Please design the piece that backs a toothed belt where it is clamped, so that the teeth cannot climb out of their grooves.

Measure x from the middle between the belt's runs, y along the travel and z from the bed's back. The grooved clamp block is 30 mm long in y, and its top lies 1.21 mm below the saddle's underside, which is at z = 22.5. Your part fills that gap. Two M3 screws at (2, ±9) and a 4 mm dowel at (2, 0) pass through it.

The belt's back is at x = 10.47, and its edges are at z = 5.5 and 20.5. The wall of the bed's trough stands at x = 13.5 and moves past at up to 600 mm/s. The belt pulls with up to 200 N along y, and the dowel takes that. Your part sees only the sideways push of the teeth. The space is dry and covered. Yearly need: 600.

An angle of 1.21 mm sheet does the job: one leg lies in the gap under the saddle, and the other stands behind the belt. It is laser-cut from DC01, bent once and zinc-plated.

The standing leg's inner face is at x = 10.47, on the belt's back. Its outer face is at 11.68, which leaves 1.8 mm to the trough's wall. The leg reaches down to z = 5.5 and so backs the full belt width. The inside bend radius is 0.8 mm: it ends at z = 20.49, level with the belt's upper edge, so the belt lies against flat metal. At 30 mm, the keeper is as long as the grooved block.

The screw holes are 3.4 mm. The dowel's hole is 4.2 mm, loose on purpose, because the dowel has to locate the saddle and not this sheet.

The part in build123d (millimetres):

```python
"""Belt keeper."""

import math
from functools import cache
from build123d import *

UP, DOWN, RIGHT, LEFT, REAR, FRONT = (Vector(v) for v in ((0, 0, 1), (0, 0, -1), (1, 0, 0), (-1, 0, 0), (0, 1, 0), (0, -1, 0)))
SIDES = (-1, 1)
THIN = 1.21
CLEAR = {3: 3.4, 4: 4.5, 5: 5.5, 6: 6.6, 8: 9}
DOWEL_D = 4
BLOCK_TOP = 22.5
PULLEY_D = 18.34
PULLEY_Z = 4
BELT_W = 15
BELT_T = 1.3
PULLEY_H = 18
BELT_Z = PULLEY_Z + (PULLEY_H - BELT_W) / 2
CLAMP_L, CLAMP_X, CLAMP_SCREW = 30, -4, (2, 9)


def normal_to(axis, at=0):
    """The sketch plane across an axis. X: y, z. Y: x, z. Z: x, y."""
    return {"X": Plane.YZ.offset(at), "Y": Plane.XZ.offset(-at), "Z": Plane.XY.offset(at)}[axis]


def outline(points, plane=Plane.XY, voids=()):
    """A sketch through (u, v) corners; (u, v, r) is a corner with a radius."""
    with BuildSketch(plane) as sketch:
        for loop, mode in [(points, Mode.ADD), *((void, Mode.SUBTRACT) for void in voids)]:
            with BuildSketch(mode=mode) as shape:
                Polygon(*[p[:2] for p in loop], align=None)
                for r in sorted({p[2] for p in loop if len(p) > 2}):
                    spots = [p[:2] for p in loop if p[2:] == (r,)]
                    fillet([v for v in shape.vertices() if any(math.dist((v.X, v.Y), s) < 1e-4 for s in spots)], r)
    return sketch.sketch


def prism(axis, points, start, end, mode=Mode.ADD, voids=()):
    """An outline extruded along an axis."""
    way = {"X": RIGHT, "Y": REAR, "Z": UP}[axis]
    extrude(outline(points, normal_to(axis, min(start, end)), voids), abs(end - start), dir=way, mode=mode)


def facing(point, way):
    """A place at a point, with its z along a direction."""
    return Plane(origin=point, z_dir=way).location


def turned(profile):
    """A solid of revolution about z, from (radius, z) corners."""
    with BuildPart() as piece:
        revolve(outline(profile, Plane.XZ), Axis.Z)
    return piece.part


def steps(*stages):
    """A turned profile from (diameter, from z, to z) stages, in order along the axis."""
    return [(0, stages[0][1]), *[(d / 2, z) for d, *ends in stages for z in ends], (0, stages[-1][2])]


def feature(profile, points, way, mode=Mode.SUBTRACT):
    """A turned feature at each point; its z looks along way, out of the face."""
    tool = turned(profile)
    with Locations(*[facing(p, way) for p in points]):
        add(tool, mode=mode)


def holes(points, way, d, depth):
    feature(steps((d, 0, -depth)), points, way)


def folded(line, t, r):
    """The section of bent sheet: line is one face, the metal lies to its right, r is the inside radius."""
    ways = [(Vector(*b) - Vector(*a)).normalized() for a, b in zip(line, line[1:])]
    near, far = [], []
    for p, a, b in zip(line, [ways[0], *ways], [*ways, ways[-1]]):
        q = Vector(*p) + Vector(a.Y + b.Y, -a.X - b.X) * (t / (1 + a.dot(b)))
        turn = a.cross(b).Z
        radii = ((), ()) if abs(turn) < 1e-6 else ((r,), (r + t,)) if turn > 0 else ((r + t,), (r,))
        near.append((*p, *radii[0]))
        far.append((q.X, q.Y, *radii[1]))
    return near + far[::-1]


def at_z(points, z):
    return [(x, y, z) for x, y in points]


CLAMP_SCREWS, CLAMP_DOWEL = [(CLAMP_SCREW[0], s * CLAMP_SCREW[1]) for s in SIDES], [(CLAMP_SCREW[0], 0)]


@cache
def make_belt_keeper():
    """Backs the belt, so that its teeth stay in the block. Origin: midway between the belt's runs, at the clamp's middle along the travel, on the bed's back"""
    back = PULLEY_D / 2 + BELT_T + THIN
    with BuildPart() as piece:
        prism("Y", folded([(CLAMP_X, BLOCK_TOP), (back, BLOCK_TOP), (back, BELT_Z)], THIN, 0.8), -CLAMP_L / 2, CLAMP_L / 2)
        holes(at_z(CLAMP_SCREWS, BLOCK_TOP), UP, CLEAR[3], THIN)
        holes(at_z(CLAMP_DOWEL, BLOCK_TOP), UP, DOWEL_D + 0.2, THIN)
    return piece.part


result = make_belt_keeper()
```
